A carrier's side wall is also the outer web of its side beam, and this is the length next to the middle. From mid-length and the floor, it spans 0 to 2,400 mm and 80 to 738 mm up.

- An arched notch, centred on 0, is 360 mm wide with its crown 400 mm up.
- A door covers 880 to 1,738 mm, from 200 to 610 mm up. Its hinges take M5 screws at 1,759 mm, 247, 303, 507 and 563 mm up.
- A bumper takes M8 screws at 480 and 1,913 mm, 100 mm up. Its 5 mm lead enters at 500 mm, 120 mm up.
- The beam's flanges, 270 mm wide and 30 mm thick, are welded to the wall's inner face along its top, and along its bottom from the notch on. The beam's inner web shares them.

The wall carries up to 100 kN of shear. The shop needs 24 a year, half of them turned over for the other hand.

The door opening takes away most of the height of a plate that has to carry load, so its shape matters most. I laser-cut the wall from 10 mm S690QL.

The opening is 838 × 380 mm, which lets the door lap it by 9 mm at the hinges, 11 mm at the latch and 15 mm above and below. Strips of 143 and 135 mm remain over and under it. In plain shear that is 100 kN / (278 × 10 mm) = 36 MPa. The strips also bend, and this peaks at the opening's corners, so these have a radius of 100 mm. The door hides them.

Where these curves begin, 319 mm from the opening's middle, half the shear puts 50 kN × 319 mm = 15.95 kN m on each strip. With half its flange's width, the lower strip has a section modulus of 48,100 mm³, so its edge sees 331 MPa. S355 yields at 355 MPa, and a factor of 1.5 allows 237 MPa, so a wall of S355 would be 40% over. S690QL allows 460 MPa at the same 10 mm. It is quenched and tempered, so it must be welded with low-hydrogen wire and limited heat to keep its strength.

The notch is half of a round-topped arch, and the wall's other half continues it. Hinge and bumper screws go into threads in the 10 mm plate, so nobody has to reach behind it with a nut. The bumper's lead has a 10 mm hole.

The model, in build123d:

```python
"""Middle wall."""

from functools import cache
from build123d import *

LENGTH = 14400
DECK_Z = 750
BOTTOM_Z = 80
CORNER_R = 130
WALL_T, DECK_T = 10, 12
TOP_Z = DECK_Z - DECK_T
END_X = LENGTH / 2
NOTCH_X, NOTCH_R, NOTCH_TOP = 5260, 180, 400
WALL_SEAM_X = 2400
DOOR_Z = 405
DOOR_H = 410
DOOR_LAP = 15
DOOR_OPENING_R = 100  # The side walls are webs of the side beams, so the openings have wide round corners behind the doors
POWER_DOOR_W = 860
POWER_DOOR_X = 1740
DRIVE_DOOR_XS = (3620, 4520)
HINGE_PITCH = 260
HINGE_SCREW, HINGE_SCREW_X, HINGE_SCREW_Y = 5, 19, 28
BUTTON_X = 6660
BUTTON_PLATE = (170, 415)
HATCH_X = 6430
HATCH_Z = 400
HATCH = (215, BUTTON_PLATE[1])
HATCH_LAP = 25
READER_X, READER_Z, READER = 2480, 330, (110, 70, 40)
BUMPER_SCREW = 8
BUMPER_SCREW_Z = 100
BUMPER_SCREW_IN = 300
BUMPER_LEADS, BUMPER_LEAD_Z, BUMPER_LEAD_D = (500, 6150, -300), 120, 10  # Along the side, the corner run and the end
COVER_SCREW = 6
HINGE_SPOTS = [(HINGE_SCREW_X, s * HINGE_PITCH / 2 + t * HINGE_SCREW_Y) for s in (-1, 1) for t in (-1, 1)]
HATCH_SPOTS, BUTTON_PLATE_SPOTS = ([(s * (w - HATCH_LAP) / 2, row * (h - HATCH_LAP) / 2) for s in (-1, 1) for row in (-1, 0, 1)] for w, h in (HATCH, BUTTON_PLATE))
READER_SPOTS = [(s * (READER[0] / 2 - 12), 0) for s in (-1, 1)]
SIDE_BUMPER_L, CORNER_BUMPER_X = NOTCH_X - 2 * NOTCH_R, NOTCH_X + NOTCH_R
SIDE_BUMPER_XS = [s * (SIDE_BUMPER_L / 2 - BUMPER_SCREW_IN) for s in (-1, -1 / 3, 1 / 3, 1)]
CORNER_BUMPER_XS = [CORNER_BUMPER_X + BUMPER_SCREW_IN, END_X - BUMPER_SCREW_IN]


def shifted(spots, x, y):
    return [(u + x, v + y) for u, v in spots]


def side_holes(x0, x1):
    """Tapped holes of the side wall between x0 and x1, by thread."""
    holes = {
        HINGE_SCREW: [s for x in (POWER_DOOR_X, *DRIVE_DOOR_XS) for s in shifted(HINGE_SPOTS, x, DOOR_Z)],
        COVER_SCREW: shifted(HATCH_SPOTS, HATCH_X, HATCH_Z) + shifted(BUTTON_PLATE_SPOTS, BUTTON_X, HATCH_Z) + shifted(READER_SPOTS, READER_X, READER_Z),
        BUMPER_SCREW: [(x, BUMPER_SCREW_Z) for x in [NOTCH_X / 2 + x for x in SIDE_BUMPER_XS] + CORNER_BUMPER_XS],
    }
    return {d: inside for d, spots in holes.items() if (inside := [s for s in spots if x0 < s[0] < x1])}


def cut_circles(spots, d):
    with Locations(*spots):
        Circle(d / 2, mode=Mode.SUBTRACT)


def cut_tapped(holes):
    for d, spots in holes.items():
        cut_circles(spots, d)


def cut_window(x, y, size, r=15):
    with Locations((x, y)):
        RectangleRounded(*size, r, mode=Mode.SUBTRACT)


def cut_door_opening(hinge, width):
    cut_window(hinge - width / 2, DOOR_Z, (width - 2 * DOOR_LAP + 8, DOOR_H - 2 * DOOR_LAP), DOOR_OPENING_R)


def cut_notch(x):
    with Locations((x, BOTTOM_Z)):
        SlotOverall(2 * (NOTCH_TOP - BOTTOM_Z), 2 * NOTCH_R, rotation=90, mode=Mode.SUBTRACT)


def span(x0, x1, y0, y1, mode=Mode.ADD):
    """A rectangle between two pairs of edges."""
    with Locations(((x0 + x1) / 2, (y0 + y1) / 2)):
        Rectangle(x1 - x0, y1 - y0, mode=mode)


SIDE_SPANS = [(0, WALL_SEAM_X), (WALL_SEAM_X, NOTCH_X), (NOTCH_X, END_X - CORNER_R)]


@cache
def make_middle_wall():
    """Of S690QL, because the strips over and under the door opening bend."""
    with BuildPart() as wall:
        with BuildSketch():
            span(*SIDE_SPANS[0], BOTTOM_Z, TOP_Z)
            cut_notch(0)
            cut_door_opening(POWER_DOOR_X, POWER_DOOR_W)
            cut_circles([(BUMPER_LEADS[0], BUMPER_LEAD_Z)], BUMPER_LEAD_D)
            cut_tapped(side_holes(*SIDE_SPANS[0]))
        extrude(amount=WALL_T / 2, both=True)
    return wall.part


result = make_middle_wall()
```
